This link carries a robot's forearm on its roll reducer; 1,200 a year. Heights run from the reducer's output face, along the roll axis.

- Reducer: a 29 mm centring recess, twelve M3 threads on a 40 mm circle, and a 3 mm dowel at 20 mm radius.
- Elbow: a seal for a 70 mm journal from 0.5 to 10.5. The casing ends at 11. A 3 mm key sets the roll axis to its zero: half of its slot is in the casing's end face, 3 mm deep, and runs outward from 47.5 mm radius.
- Forearm: its outer rim is at 78, about 98 mm across. A 92 mm recess behind it bottoms at 81, with six M5 threads on an 82 mm circle facing the reducer, and a 4 mm dowel on the same circle.
- Cable tube: 18.5 mm seat, flange held by three M3 on 26.5 mm. Its cables lie in loose turns inside the link and need about 60 mm of width. They are tied to an M4 post at 36.5 mm radius.

Bending reaches 178 N m and twist 34 N m. Coolant splashes the outside.

Journal, pilots and seats must all run true, so I turn this from aluminium 6061-T6 bar.

At the reducer, a spigot of 28.97 mm centres it. A web up to height 12 takes the M3 screws and holds the cable tube in an 18.53 mm bore. The 70 mm journal ends at 11.6, which leaves a 0.6 mm gap to the elbow. Bare aluminium is too soft for the seal's lip, which would wear a groove and let coolant in. So the journal is hard-anodised, 0.04 mm thick, and polished to Ra 0.2 to 0.8 µm, with 70 mm as its finished size. Half of the layer grows outward, so it is turned to 69.96 mm first. All else is masked, since the layer would bring the spigot to 29.01 mm, too big for the reducer's recess. Beyond, the body tapers from 102 to 98 mm and is bored to 64 mm for the cables.

Where web meets body, a ring of metal only 3 mm thick is left between 64 and 70 mm. Bending gives 178,000 / (π × 33.5² × 3) = 17 MPa there. The web is stressed more at its M3 screws, 13.5 mm further in. The worst-placed screw's 17.5 mm of that ring passes on 178,000 / (π × 33.5²) × 17.5 = 884 N, and between two holes the web is 7.1 mm wide and 12 mm thick: 6 × 884 × 13.5 / (7.1 × 12²) = 70 MPa. The reducer dowel's 3.1 mm hole lies midway between two of them and leaves 4 mm. It is blind, but even counted through the full thickness it gives no more than 6 × 884 × 13.5 / (4 × 12²) = 124 MPa. The alloy yields at about 240 MPa, so both places hold.

The forearm's screws enter from the reducer side, through 9.5 mm pockets, and clamp 40 mm of the wall. The spigot's face at 81 bears, and the outer rims stay 0.2 mm apart. Coolant can reach that face between the rims and along the screws, so it gets a film of liquid gasket.

CAD program (build123d, mm):

```python
"""Neck."""

import math
from typing import NamedTuple
from build123d import *

LEAD = 0.5  # lead-in chamfer
DOWEL, SMALL_DOWEL, DOWEL_PLAY = (4, 10), (3, 8), 0.02
TURNED_DOWEL_PLAY = 0.1  # in a piece whose pilot is turned in another set-up than the dowel's hole
ZERO_KEY = 3  # width of the key that sets an axis to its zero
PITCH = {3: 0.5, 4: 0.7, 5: 0.8, 6: 1, 8: 1.25}
CLEAR = {3: 3.4, 4: 4.5, 5: 5.5, 6: 6.6, 8: 9}
DRILL_POINT = 140
UP = (0, 0, 1)
DOWN = (0, 0, -1)


class Holes(NamedTuple):
    """Like holes that start at points on a face and run against its normal, out."""
    points: list
    out: tuple
    d: float
    depth: float
    kind: str = "drill"  # drill, tap or ream
    spot: tuple = None  # counterbore above the points: diameter, height
    fine: float = 0  # pitch, where it is not the coarse one
    sink: float = 0  # diameter of a countersink

    @property
    def pitch(self):
        return self.fine or PITCH[self.d]


class Notch(NamedTuple):
    """Half of a slot across a joint, which runs from a point out over the edge. At the axis's zero the key drops into both halves."""
    at: tuple
    out: tuple
    way: tuple
    depth: float = 3
    run: float = 13


def radial_notch(about, r, angle, z, out, depth=3):
    way = (math.cos(math.radians(angle)), math.sin(math.radians(angle)), 0)
    return Notch((about[0] + r * way[0], about[1] + r * way[1], z), out, way, depth)


def polar(circle, count, start=0, about=(0, 0)):
    turns = [math.radians(start + 360 * k / count) for k in range(count)]
    return [(about[0] + circle / 2 * math.cos(t), about[1] + circle / 2 * math.sin(t)) for t in turns]


def at_z(z, points):
    return [(x, y, z) for x, y in points]


def dowel_of(unit):
    return DOWEL if unit.out_d > 55 else SMALL_DOWEL


def dowel_hole(unit, z, out, turn=0, play=DOWEL_PLAY):
    """Where the dowel in a reducer's output clocks the link; turn is how far the output is turned against the link."""
    (d, length), (circle, angle) = dowel_of(unit), unit.dowel
    return Holes(at_z(z, polar(circle, 1, turn - out[2] * angle)), out, d + play, length / 2 + 0.5, "ream")


class HollowUnit(NamedTuple):
    name: str
    od: float
    flange: float
    circle: float
    screw: int
    body: float
    depth: float
    out_z: float
    length: float
    bore: float
    shaft: float
    out_d: float
    out_circle: float
    in_d: float
    in_circle: float
    in_screw: int
    dowel: tuple  # circle and angle of the dowel in its output
    grams: tuple  # housing, output, input

    @property
    def in_z(self):
        return self.out_z + 1 - self.length


J4_UNIT = HollowUnit("strain wave reducer, hollow unit 17, 50 to 1, high torque, 21 N m, bore 19, sealed and greased for life", 84, 7, 74, 3, 64, 28.5, 20, 56.5, 19, 24, 54, 40, 32, 25.5, 3, (40, 15), (680, 200, 120))
HOLLOW_SCREWS = 12
SEAT_PLAY = 0.03
ELBOW_FRONT = -89
J4_SEAT = -58
NECK_SEAL = (70, 90, 10)  # the journal has its 70 once it is hard-anodised and polished; all else is masked
J4_NOTCH_R = 49
NECK_FRONT, NECK_D, NECK_GAP = -156, (102, 98), 0.6
NECK_BORE, NECK_WEB, NECK_SPIGOT, NECK_CIRCLE, NECK_SCREWS = 64, 12, (92, 3), 82, 6
NECK_SEAM, NECK_DOWEL = 0.2, polar(NECK_CIRCLE, 1)  # the spigot's face bears, and the rims stand this far apart
NECK_POINTS, NECK_GRIP = polar(NECK_CIRCLE, NECK_SCREWS, 30), 40  # the screws go in from the neck's rear face, and clamp this much of it
NECK_POST = 36.5


class Turned(NamedTuple):
    outside: list
    inside: list = []
    seam: tuple = None  # a groove round the outside: middle, width, depth


def stepped(start, *steps):
    """A contour from a start height and (diameter, end height) steps."""
    heights = [start, *(z for _, z in steps)]
    return [point for (d, z), low in zip(steps, heights) for point in ((d, low), (d, z))]


J4_TUBE_CIRCLE = 26.5
J4_TUBE_D = J4_UNIT.bore - 1
J4_TUBE_SEAT = J4_TUBE_D + 0.5
J4_OUTPUT_X = J4_SEAT - J4_UNIT.out_z
NECK_START, NECK_LENGTH = J4_OUTPUT_X - ELBOW_FRONT + NECK_GAP, J4_OUTPUT_X - NECK_FRONT
NECK_END = NECK_LENGTH + NECK_SPIGOT[1]
NECK = Turned([*stepped(-1.5, (J4_UNIT.shaft + 5 - SEAT_PLAY, 0), (NECK_SEAL[0], NECK_START)), (NECK_D[0], NECK_START), (NECK_D[1], NECK_LENGTH - NECK_SEAM), *stepped(NECK_LENGTH - NECK_SEAM, (NECK_SPIGOT[0] - SEAT_PLAY, NECK_END))],
              stepped(-1.5, (J4_UNIT.shaft + 1.6, 2), (J4_TUBE_SEAT + SEAT_PLAY, NECK_WEB), (NECK_BORE, NECK_END)))
NECK_ZERO = radial_notch((0, 0), J4_NOTCH_R, 180, NECK_START, DOWN)
NECK_HOLES = {
    "reducer": Holes(at_z(NECK_WEB, polar(J4_UNIT.out_circle, HOLLOW_SCREWS, 15)), UP, CLEAR[3], NECK_WEB + 1),
    "tube": Holes(at_z(NECK_WEB, polar(J4_TUBE_CIRCLE, 3)), UP, 3, 6.5, "tap"),
    "post": Holes([(NECK_POST, 0, NECK_END)], UP, 4, 9.1, "tap"),
    "forearm": Holes(at_z(NECK_END - NECK_GRIP, NECK_POINTS), DOWN, CLEAR[5], NECK_GRIP + 1, "drill", (9.5, NECK_END - NECK_GRIP - NECK_START)),
    "forearm dowel": Holes([(-x, y, NECK_END) for x, y in NECK_DOWEL], UP, DOWEL[0], DOWEL[1] / 2, "ream"),
    "dowel": dowel_hole(J4_UNIT, 0, DOWN, 15, TURNED_DOWEL_PLAY),
}


def spun(profile):
    """A solid turned about Z from (diameter, height) points."""
    return Solid.revolve(Face(Wire.make_polygon([(d / 2, 0, z) for d, z in profile])), 360, Axis.Z)


def drill_depth(holes):
    """Depth of the drill's full diameter."""
    return holes.depth + (2 * holes.pitch if holes.kind == "tap" else 1 if holes.kind == "ream" else 0)


def drill_size(holes):
    return round(holes.d - holes.pitch, 1) if holes.kind == "tap" else round(holes.d - 0.2, 1) if holes.kind == "ream" else holes.d


def point_length(d):
    return d / 2 / math.tan(math.radians(DRILL_POINT / 2))


def drill(*patterns):
    """Cuts hole patterns into the piece that is being built."""
    tools = []
    for holes in patterns:
        core, deep = drill_size(holes), drill_depth(holes)
        mouth = [(0, holes.spot[1]), holes.spot, (holes.spot[0], 0)] if holes.spot else [(0, 0)]
        mouth += [(holes.sink, 0), (holes.d, (holes.d - holes.sink) / 2)] if holes.sink else [(holes.d, 0)]
        step = [(core, -holes.depth), (core, -deep)] if holes.kind != "drill" else []
        tool = spun([*mouth, (holes.d, -holes.depth), *step, (0, -deep - point_length(core))])
        tools += [Plane(at, z_dir=holes.out) * tool for at in holes.points]
    add(tools, mode=Mode.SUBTRACT)


def notch(*notches):
    for n in notches:
        with BuildSketch(Plane(n.at, x_dir=n.way, z_dir=n.out).offset(-n.depth)) as slot:
            SlotCenterPoint((n.run / 2, 0), (0, 0), ZERO_KEY)
        extrude(slot.sketch, n.depth + LEAD, mode=Mode.SUBTRACT)


def eased(turned):
    """The closed half section of a turned piece, with a lead-in on every outer corner."""
    (_, low), (_, high) = turned.outside[0], turned.outside[-1]
    ring = turned.outside + (turned.inside[::-1] or [(0, high), (0, low)])
    points = []
    for before, at, after in zip(ring[-1:] + ring, ring, ring[1:] + ring[:1]):
        a, p, b = (Vector(d / 2, z) for d, z in (before, at, after))
        cut = min(LEAD, 0.4 * (p - a).length, 0.4 * (b - p).length)
        outer = (p - a).normalized().cross((b - p).normalized()).Z > 0.5 and at[0] > 0
        points += [(2 * q.X, q.Y) for q in ((p + (a - p).normalized() * cut, p + (b - p).normalized() * cut) if outer else (p,))]
    return points


def turn(turned):
    add(spun(eased(turned)))
    if turned.seam:
        (z, width, depth), d = turned.seam, max(d for d, _ in turned.outside)
        add(spun([(d - 2 * depth, z - width / 2), (d + 1, z - width / 2), (d + 1, z + width / 2), (d - 2 * depth, z + width / 2)]), mode=Mode.SUBTRACT)


with BuildPart() as neck:
    turn(NECK)
    notch(NECK_ZERO)
    drill(*NECK_HOLES.values())

result = neck.part
```
